A small robot needs 10,000 wheel hubs a year, each carrying a rubber tyre on a gearmotor's shaft. Measure from the tyre's middle plane, outward positive. The 3 mm shaft is cut flat on one side, to 2.5 mm, from -3.8 to its tip at 4.47. The gearbox's bush ends at -4.2, and the 12 × 10 mm gearbox lies behind -4.8. The tyre's seat has a radius of 17.8 mm in the middle, narrows by 2 degrees toward both sides and ends at ±6.5. Its side walls reach in to a radius of 13.5 mm.

The base plate's slot begins at -10.8. An optical sensor on the inner side must see a mark at least every 15 mm of travel on the 42 mm tyre. The wheel carries 1.8 N and must take 0.071 N m. It is pushed on by hand tool and should not wobble.

The gearbox has to reach inside, so the hub is a cup: a web about 2 mm thick near the outer face, a rim, and a short boss. ABS, injection moulded, suits the quantity. The rim's radius is 18.2 mm, which stretches the tyre 0.4 mm. It falls away 2 degrees on both sides, which centres the tyre and gives draft from a parting line at the crown.

The bore is a D, 3.08 mm round. The torque presses on half the flat: about 95 N over 8.4 mm², or 11 MPa on average and twice that at the edge, against some 40 for ABS. Two ribs, crushed 0.15 mm, push the shaft onto the flat and take out play. The shaft's tip stops on a 0.4 mm ledge.

Twelve teeth on an inner ring pass every 132 / 12 = 11 mm. They end at -9.9, 0.9 mm short of the slot's edge. Six 1.2 mm ribs tie boss to rim. A 1 mm slit runs out from the bore.

The model, in build123d:

```python
"""Hub."""

import math
from build123d import *

DRAFT = 1
LIGHT_DRAFT = 0.75
TYRE_X = 42.8
HUB_FACE, FACE_RECESS_R, FACE_RECESS = 6.5, 11, 0.2
RIM_R, RIM_CROWN, RIM_WALL, RIM_EDGE_R = 18.2, 2, 1.6, 1  # crown in degrees; inside the tyre
WEB_T, ROOT_R, RIB_ROOT_R = 2.1, 0.5, 0.4
RING_R, RING_WALL = 12.3, 1.7
HUB_TEETH, TOOTH_W, TOOTH_H, TOOTH_TIP, TOOTH_EDGE_R = 12, 3, 4.2, -9.9, 0.6
BOSS_D = 7.4
HUB_RIBS, HUB_RIB_T, HUB_RIB_END = 6, 1.2, -2
SLIT_W, SLIT_REACH = 1, 7.5
BORE_PLAY, BORE_LEAD, BOSS_GAP = 0.08, 0.4, 0.2  # the bore's round has play and its flat bears
BORE_LEDGE = 0.4  # the shaft's tip stops on it
BORE_RIB_R, BORE_RIB_L, BORE_RIB_CRUSH, BORE_RIB_SPREAD = 0.5, 3, 0.15, 90  # two V-shaped crush ribs press the shaft on the bore's flat
GEARBOX_X = 38
SHAFT_D, SHAFT_FLAT, SHAFT_L, FLAT_FROM = 3, 2.5, 9.27, 1
BOSS_END = GEARBOX_X + FLAT_FROM + BOSS_GAP - TYRE_X
SHAFT_END = GEARBOX_X + SHAFT_L - TYRE_X


def tan(degrees):
    return math.tan(math.radians(degrees))


def d_section(diameter, over_flat):
    """A round with one flat, toward +y."""
    with BuildSketch() as section:
        Circle(diameter / 2)
        with Locations((0, over_flat - diameter / 2)):
            Rectangle(diameter, diameter, align=(Align.CENTER, Align.MIN), mode=Mode.SUBTRACT)
    return section.sketch


def rim_radius(z):
    """The hub's rim falls away on both sides of its middle, which centres the tyre and gives the draft."""
    return RIM_R - abs(z) * tan(RIM_CROWN)


web = HUB_FACE - WEB_T
lean = lambda z: (web - z) * tan(LIGHT_DRAFT)
rim_inside, ring_inside, ring_outside = rim_radius(HUB_FACE) - RIM_WALL, RING_R - RING_WALL / 2, RING_R + RING_WALL / 2
bore = d_section(SHAFT_D + BORE_PLAY, SHAFT_FLAT + BORE_PLAY / 2)
mouth = d_section(SHAFT_D - 2 * BORE_LEDGE, SHAFT_FLAT - 2 * BORE_LEDGE)
with BuildPart() as hub:
    with BuildSketch(Plane.XZ) as section:
        Polygon(
            (0, BOSS_END), (BOSS_D / 2, BOSS_END), (BOSS_D / 2 + lean(BOSS_END), web),
            (ring_inside - lean(TOOTH_TIP), web), (ring_inside, TOOTH_TIP), (ring_outside, TOOTH_TIP), (ring_outside + lean(TOOTH_TIP), web),
            (rim_inside, web), (rim_inside + lean(-HUB_FACE), -HUB_FACE), (rim_radius(HUB_FACE), -HUB_FACE), (RIM_R, 0), (rim_radius(HUB_FACE), HUB_FACE),
            (FACE_RECESS_R + FACE_RECESS, HUB_FACE), (FACE_RECESS_R, HUB_FACE - FACE_RECESS), (0, HUB_FACE - FACE_RECESS), align=None)
        fillet(section.vertices().filter_by(lambda v: abs(v.Y - web) < 0.01), ROOT_R)
        fillet(section.vertices().group_by(Axis.X)[-2], RIM_EDGE_R)
    revolve(axis=Axis.Z)
    # Encoder teeth
    with BuildSketch(Plane.XY.offset(TOOTH_TIP)):
        with PolarLocations(RING_R, HUB_TEETH, 180 / HUB_TEETH):
            Rectangle(2 * RING_WALL, 2 * math.pi * RING_R / HUB_TEETH - TOOTH_W)
    extrude(amount=TOOTH_H, taper=DRAFT, mode=Mode.SUBTRACT)
    fillet(hub.edges().group_by(Axis.Z)[0], TOOTH_EDGE_R)
    # Ribs
    rib_from, rib_to = (SHAFT_D + BOSS_D) / 4, rim_inside + RIM_WALL / 2
    with BuildSketch(Plane.XY.offset(web)):
        with PolarLocations((rib_from + rib_to) / 2, HUB_RIBS):
            Rectangle(rib_to - rib_from, HUB_RIB_T)
    extrude(amount=HUB_RIB_END - web, taper=LIGHT_DRAFT)
    fillet(hub.edges(Select.NEW), RIB_ROOT_R)
    # Bore for the N20 gearmotor's 3 mm D shaft, with its lead-in, ledge and crush ribs, and the slit that runs out from it
    extrude(Plane.XY.offset(BOSS_END) * bore, amount=SHAFT_END - BOSS_END, mode=Mode.SUBTRACT)
    chamfer(hub.edges(Select.LAST).group_by(Axis.Z)[0], BORE_LEAD)
    extrude(Plane.XY.offset(SHAFT_END) * mouth, amount=HUB_FACE - SHAFT_END, mode=Mode.SUBTRACT)
    with BuildPart() as crush_ribs:
        with BuildSketch(Plane.XY.offset(SHAFT_END)):
            with PolarLocations(SHAFT_D / 2 - BORE_RIB_CRUSH + BORE_RIB_R, 2, -90 - BORE_RIB_SPREAD / 2, BORE_RIB_SPREAD, endpoint=True):
                RegularPolygon(BORE_RIB_R, 4)
        extrude(amount=-BORE_RIB_L)
        chamfer(crush_ribs.edges().group_by(Axis.Z)[0], BORE_RIB_CRUSH)
    with BuildSketch(Plane.XY.offset(HUB_FACE)):
        Rectangle(SLIT_W, SLIT_REACH, align=(Align.CENTER, Align.MAX))
    extrude(amount=BOSS_END - HUB_FACE, taper=-LIGHT_DRAFT, mode=Mode.SUBTRACT)

result = hub.part
```
